What holds a drone's two removable wing panels together through the fuselage? That is this part, one per aircraft, 60 a year.

Datum: the aircraft's centreline. The panel roots lie 91.5 mm to each side, and both panels rise outward at 1.5°. In the fuselage the part passes two 6 mm thick seats with 28.4 mm holes, centred 85.8 mm out, and stays there. Each panel has a round socket of 28.4 mm bore, free for 400 mm from its root. A 6 mm lock pin crosses each socket 321.6 mm from the centreline, measured along the panel's slope, and leans 4° from upright, with its top aft on both sides.

A gust loads each panel with 240 N, 770 mm outside its root. Two people slide the panels on and off by hand every day, in salt air.

The gust bends the part with 240 N x 0.776 m = 186 N m between the seats. A 28 x 3 mm tube of 6061 has a section modulus of 1,334 mm³ and sees 139 MPa, about half its yield strength.

A straight tube can't follow both panels, so it gets one slight bend of 3° in the middle, at 200 mm radius. One continuous tube, glued into the seats, avoids a joint where the moment is highest.

It reaches 250 mm into each panel, about 683 mm in all. That spreads the moment along the socket, and the panel is guided well before it is home.

The lock holes, 6.2 mm, lie 20 mm from the ends. There the tube bears almost no bending, so they don't weaken it. The ends have a 2 mm outside chamfer to find the sockets. The holes are drilled in a jig after bending, and the tube is clear anodised.

CAD program (CadQuery, mm):

```python
"""Wing joiner."""

import math
import cadquery as cq

WING_AT, DIHEDRAL, INCIDENCE = (91.5, -110, 221), 1.5, 4
JOINER_D, JOINER_WALL, JOINER_R, JOINER_AT, JOINER_REACH, JOINER_CHAMFER = 28, 3, 200, (120, 4), 250, 2
WING_SOCKET_D = 32
WING_LOCK_D, WING_LOCK_X = 6, JOINER_REACH - 20  # the joiner is drilled near its ends, where it bears no moment
SIDES = (1, -1)


def sin(degrees):
    return math.sin(math.radians(degrees))


def cos(degrees):
    return math.cos(math.radians(degrees))


# wing and joiner frames, in the frame of the body
WINGS = [
    cq.Location((side * WING_AT[0], WING_AT[1], WING_AT[2]))
    * cq.Location((0, 0, 0), (0, 1, 0), -side * DIHEDRAL)
    * cq.Location((0, 0, 0), (1, 0, 0), -INCIDENCE)
    for side in SIDES
]
JOINER_SEAT = cq.Vector(*(WINGS[0] * cq.Location((0, JOINER_AT[0], JOINER_AT[1]))).toTuple()[0])
JOINER = cq.Location((0, JOINER_SEAT.y, JOINER_SEAT.z - JOINER_SEAT.x * sin(DIHEDRAL) / cos(DIHEDRAL)))
JOINER_HALF = JOINER_SEAT.x / cos(DIHEDRAL) + JOINER_REACH

WING_LOCKS = [
    wing * cq.Location((side * WING_LOCK_X, JOINER_AT[0], JOINER_AT[1] + WING_SOCKET_D / 2))
    for wing, side in zip(WINGS, SIDES)
]
JOINER_HOLES = [JOINER.inverse * lock for lock in WING_LOCKS]

tip = cq.Vector(JOINER_HALF * cos(DIHEDRAL), 0, JOINER_HALF * sin(DIHEDRAL))

# two straight arms joined by a tangent arc
bend_x = JOINER_R * sin(DIHEDRAL)
bend_z = bend_x * sin(DIHEDRAL) / cos(DIHEDRAL)
path = (
    cq.Workplane("XZ")
    .moveTo(-tip.x, tip.z)
    .lineTo(-bend_x, bend_z)
    .threePointArc((0, JOINER_R / cos(DIHEDRAL) - JOINER_R), (bend_x, bend_z))
    .lineTo(tip.x, tip.z)
)

end = cq.Plane(origin=(-tip.x, 0, tip.z), xDir=(0, 1, 0), normal=(tip.x, 0, -tip.z))
result = (
    cq.Workplane(end)
    .circle(JOINER_D / 2)
    .circle(JOINER_D / 2 - JOINER_WALL)
    .sweep(path)
    .faces("<X or >X")
    .edges(cq.selectors.RadiusNthSelector(1))
    .chamfer(JOINER_CHAMFER)
)

drill = cq.Workplane("XY").circle((WING_LOCK_D + 0.2) / 2).extrude(-WING_SOCKET_D).val()
for hole in JOINER_HOLES:
    result = result.cut(cq.Workplane(obj=drill.moved(hole)))
```
